A swinging lever must push a spinning pinion to and fro along its spindle. This piece sits on the lever's end and must drive the pinion both ways.

Heights are from the spindle's axis.
- Pinion: ten teeth, 18 mm across and 3 mm wide, with a 10.8 mm hub on one side.
- Lever: top face at -35.3 mm, with a 4 mm pin standing 21.2 mm up from it. The lever is 218.75 mm long and swings 12 degrees each way. The pin strays 2.3 mm to either side of the spindle.
- A struck key can throw lever and pinion up to 6.25 mm past the last digit, where the slide that drives the lever meets its stop. The pin is then 3.7 mm off the spindle, toward the pivot, and the fork must not let go.
- A second spindle with an equal pinion lies 22.8 mm nearer the pivot and 15.8 mm lower.
- Force about 2 N. The pinion's teeth rub as it turns; oil is scarce.
- 120 a year.

The cheeks rub on spinning steel teeth with little oil, and the piece must be light, so it is turned from acetal rod.

It swivels on the lever's pin, so its slot stays square to the spindle as the lever swings. The 4.1 mm bore is 22 mm deep and bears on the pin's full 21.2 mm. The pinion sits only about 6 mm above the pin's top, so the play there is about 0.1 mm.

The slot is 3.6 mm wide for the 3 mm teeth. Its floor is at -9.5, 0.5 mm under them, and the cheeks rise to -5.8, so they overlap the teeth by 3.2 mm. A 0.5 mm bevel leads the teeth in.

The head is 19 mm across. Thrown 3.7 mm off, it still covers 84 degrees of the tooth circle, and the teeth are 36 degrees apart, so at least two stay held. A 4 mm bevel below clears the second pinion when both are thrown up to 22 mm; beyond that they could touch, but the throw ends at 6.25 mm.

CAD program (FreeCAD, mm):

```python
"""Long fork. Straddles the pinion's teeth and swivels on its lever's pin"""

import math

import FreeCAD as App
import Part
from FreeCAD import Vector

POINT, BEVEL = 0.3, 0.5  # a drill's point, in diameters; broken edges
SLOPE = 23
NOSE_Z = 68
AXIS = (195, 146)
MODULE = 1.5
GEAR_TEETH = 28
PINION_W = 3
CENTRES, SPINDLE_ANGLE = MODULE * GEAR_TEETH, 347
LEVER_W = -64.4
FORK_D, FORK_BEVEL = 19, 4
FORK_SHANK, FORK_SLOT, FORK_DEPTHS = 10, PINION_W + 0.6, (5.8, 9.5, 12)  # cheeks, floor and foot under the spindle's axis
FORK_BORE = (4.1, 22)


def to_deck(x, y):
    a = math.radians(-SLOPE)
    y -= NOSE_Z
    return x * math.cos(a) - y * math.sin(a), x * math.sin(a) + y * math.cos(a)


SPINDLE_AT = to_deck(
    AXIS[0] + CENTRES * math.cos(math.radians(SPINDLE_ANGLE)),
    AXIS[1] + CENTRES * math.sin(math.radians(SPINDLE_ANGLE)),
)

(cheeks, floor, foot), lever = FORK_DEPTHS, LEVER_W - SPINDLE_AT[1]

# head and shank
bevel = Part.makeCone(FORK_D / 2 - FORK_BEVEL, FORK_D / 2, FORK_BEVEL, Vector(0, 0, -foot))  # clears the second pinion
head = Part.makeCylinder(FORK_D / 2, foot - cheeks - FORK_BEVEL, Vector(0, 0, FORK_BEVEL - foot))
shank = Part.makeCylinder(FORK_SHANK / 2, -foot - lever, Vector(0, 0, lever))
part = head.fuse(bevel).fuse(shank)

# drilled hole with its point
d, depth = FORK_BORE
bore = Part.makeCylinder(d / 2, depth, Vector(0, 0, lever))
point = Part.makeCone(d / 2, 0, POINT * d, Vector(0, 0, lever + depth))
part = part.cut(bore.fuse(point))

# slot
w = FORK_SLOT / 2
profile = [
    (-w, -floor),
    (w, -floor),
    (w, -cheeks - BEVEL),
    (w + BEVEL, -cheeks),  # lead-in for the teeth
    (w + BEVEL, 0),
    (-w - BEVEL, 0),
    (-w - BEVEL, -cheeks),
    (-w, -cheeks - BEVEL),
    (-w, -floor),
]
wire = Part.makePolygon([Vector(x, -FORK_D, z) for x, z in profile])
slot = Part.Face(wire).extrude(Vector(0, 2 * FORK_D, 0))
part = part.cut(slot)

result = part.removeSplitter()
Part.show(result)
```
